Between each hollow side of a robot's upper arm and its cast cover, a seal must keep out workshop dust; with two sides to an arm, that makes 600 seals a year. Both rims share one outline: a 62 mm radius about the shoulder axis and a 52 mm radius about a second axis 350 mm away, run into parallel sides 92 mm apart by hollow curves of 324 mm radius. The arm's rim is 5 mm wide and the cover's 3.5 mm, metal pads hold the two 1 mm apart, and those pads, which hold the cover's screws, begin 4.5 mm in from the outline, so the seal must stay outside them.

The pads fix the gap at 1 mm, so the seal only has to fill it. Foam 1.5 mm thick is squeezed by a third, which takes up unevenness in the two milled rims without loading the cover.

The band runs from 0.3 to 4.2 mm inside the shared outline. It stays hidden at the outer edge and keeps 0.3 mm off the pads, where trapped foam would lift the cover. At 3.9 mm wide it covers the whole inner part of the cover's 3.5 mm rim, even if it is laid slightly off line.

It is cut in one piece from flat sheet, so there is no joint to leak. No screw passes through it, because the screws stand further in.

The model, in build123d:

```python
"""Arm gasket."""

import math
from functools import cache
from build123d import *

ARM_LENGTH = 350
GASKET = 1.5
HEAD_R = 62
ELBOW_R, ARM_HALF, ARM_BLEND = 52, 46, 324
COVER_REBATE = 4.5


@cache
def arm_outline(inset=0):
    """Two round ends, blended into a parallel middle."""
    low, high, half, blend = HEAD_R - inset, ELBOW_R - inset, ARM_HALF - inset, ARM_BLEND + inset
    with BuildSketch() as outline:
        with BuildLine():
            ends = []
            for r, z, way in ((low, 0, 1), (high, ARM_LENGTH, -1)):
                reach = math.sqrt((r + blend) ** 2 - (half + blend) ** 2)
                x, dz = r * (half + blend) / (r + blend), way * r * reach / (r + blend)
                ThreePointArc((x, z + dz), (0, z - way * r), (-x, z + dz))
                for side in (1, -1):
                    TangentArc((side * half, z + way * reach), (side * x, z + dz), tangent=(0, -way))
                ends.append(z + way * reach)
            for side in (1, -1):
                Line((side * half, ends[0]), (side * half, ends[1]))
        make_face()
    return outline.face()


with BuildPart() as gasket:
    with BuildSketch():
        add(arm_outline(0.3))
        add(arm_outline(COVER_REBATE - 0.3), mode=Mode.SUBTRACT)
    extrude(amount=GASKET)

result = gasket.part
```
